This is one of the two central bevel gears of a differential in a gear train. Datum is the point where all the gear axes cross.

- It meshes at 90° with two planets: straight mitre gears, module 4, 20 teeth, 18 mm face, 20° pressure angle.
- The carrier has a flat inner wall at 50.05 mm and, from there to 74 mm, a 48 mm iron bore in which the gear must run.
- The 25 mm shaft ends 33 mm from the datum. Its key is 8 mm wide, 25 mm long, centred at 54 mm, and stands 3 mm proud.

It passes 25 N m, normally at 620 rpm and at most 1530, for years. An oil bath stands 30 mm below the axis. Eighty are needed a year.

The mesh fixes the teeth: 20 of module 4 on an 80 mm pitch circle. The load is small. Two planets share 25 N m, so each tooth contact carries 12.5 / 0.034 = 370 N at mid-face. Wear over years of running matters more, so I choose 16MnCr5, case hardened 0.8 mm deep.

Gear and bearing journal are one piece. The hub is 47.95 mm in diameter and runs directly in the carrier's 48 mm bore up to 74 mm. The back face at 50 mm takes the bevel thrust on the carrier's wall, with 0.05 mm of play. A relief at the shoulder lets the grinding wheel run out.

The carrier's bore is still plain, and the hub gets no oil in it: it reaches only 24 mm below the axis, 6 mm above the bath, and the thrust shuts the gap at the back face. At 1530 rpm it rubs at 3.8 m/s and could seize. Grooves in the gear itself would fling the oil outward, so I ask the carrier's designer for four at each end, 4 mm wide and 2 mm deep. They run inward across the wall from a radius of 40 mm and on along the bore to 70 mm, so that oil splashed up by the teeth runs down into the bearing. The relief at the hub's shoulder leads it round from groove to groove. Until the carrier has these grooves, the gear must not run.

The blank is turned, the keyway broached and the teeth milled; after hardening, hub, back face and bore are ground.

CAD program (CadQuery, mm):

```python
"""Side gear."""

import math
import cadquery as cq

PLAY = 0.05  # running clearance of ways and plain bearings
UNDERCUT = (2, 0.3)  # width and depth of the relief at a shaft's shoulder
PRESSURE_ANGLE, BACKLASH = 20, 0.05  # each tooth is thinned by this part of its module
MITRE_MODULE, MITRE_TEETH, MITRE_FACE, MITRE_BACK = 4, 20, 18, 50
CARRIER_END = 74
SIDE_HUB = 48
SIDE_BORE = 25
KEY = (8, 7, 4)


def polar(radius, degrees):
    return radius * math.cos(math.radians(degrees)), radius * math.sin(math.radians(degrees))


def turned(profile):
    """Revolves corners (r, z) about the z axis."""
    return cq.Workplane("XZ").polyline(profile).close().revolve(360, (0, 0, 0), (0, 1, 0))


def half_tooth(module, teeth, radius):
    """Half the angle, in degrees, that an involute tooth fills at a radius."""
    pitch, pressure = module * teeth / 2, math.radians(PRESSURE_ANGLE)
    roll = math.acos(min(1, pitch * math.cos(pressure) / radius))
    return math.degrees((math.pi / 2 - BACKLASH) / teeth + math.tan(pressure) - pressure - math.tan(roll) + roll)


def mitre_teeth():
    """The toothed head of a straight mitre gear: apex at the origin, back face at z = MITRE_BACK, a tooth on +x."""
    cone, virtual = MITRE_MODULE * MITRE_TEETH / math.sqrt(2), MITRE_TEETH * math.sqrt(2)
    toe = 1 - MITRE_FACE / cone

    def spot(height, part=1):
        return part * (cone + height) / math.sqrt(2), part * (cone - height) / math.sqrt(2)

    heel_in, toe_in = spot(-2 * MITRE_MODULE), spot(-2 * MITRE_MODULE, toe)
    head = turned([(0, toe_in[1]), toe_in, spot(MITRE_MODULE, toe), spot(MITRE_MODULE), heel_in, (heel_in[0], MITRE_BACK), (0, MITRE_BACK)])

    radii = [cone + MITRE_MODULE * h for h in (-1.25, -0.75, -0.25, 0.25, 0.75, 1.25)]
    flank = [polar(r, 180 / virtual - half_tooth(MITRE_MODULE, virtual, r)) for r in radii]
    sections = []
    for part in (toe - 0.08, 1.08):
        left, right = (
            [cq.Vector(spot(u - cone, part)[0], side * v * part, spot(u - cone, part)[1]) for u, v in flank]
            for side in (1, -1)
        )
        sections.append(
            cq.Wire.assembleEdges(
                [
                    cq.Edge.makeSpline(left),
                    cq.Edge.makeLine(left[-1], right[-1]),
                    cq.Edge.makeSpline(right[::-1]),
                    cq.Edge.makeLine(right[0], left[0]),
                ]
            )
        )
    gap = cq.Workplane(obj=cq.Solid.makeLoft(sections, True))
    for k in range(MITRE_TEETH):
        head = head.cut(gap.rotate((0, 0, 0), (0, 0, 1), 360 * (k + 0.5) / MITRE_TEETH))
    return head


# Hub, with an undercut shoulder and a chamfered end
hub_radius = (SIDE_HUB - PLAY) / 2
wide, deep = UNDERCUT
hub = turned(
    [
        (0, MITRE_BACK - 3),
        (hub_radius - deep, MITRE_BACK - 3),
        (hub_radius - deep, MITRE_BACK + wide),
        (hub_radius, MITRE_BACK + wide),
        (hub_radius, CARRIER_END - 1),
        (hub_radius - 1, CARRIER_END),
        (0, CARRIER_END),
    ]
)

# Keyed bore
key_width, key_height, key_depth = KEY
keyway_floor = SIDE_BORE / 2 - key_depth + key_height + 0.3
bore = cq.Workplane("XY", origin=(0, 0, 20)).circle(SIDE_BORE / 2).extrude(60)
keyway = cq.Workplane("XY", origin=(0, 0, 20)).box(keyway_floor, key_width, 60, centered=(False, True, False))

result = mitre_teeth().union(hub).cut(bore.union(keyway))
```
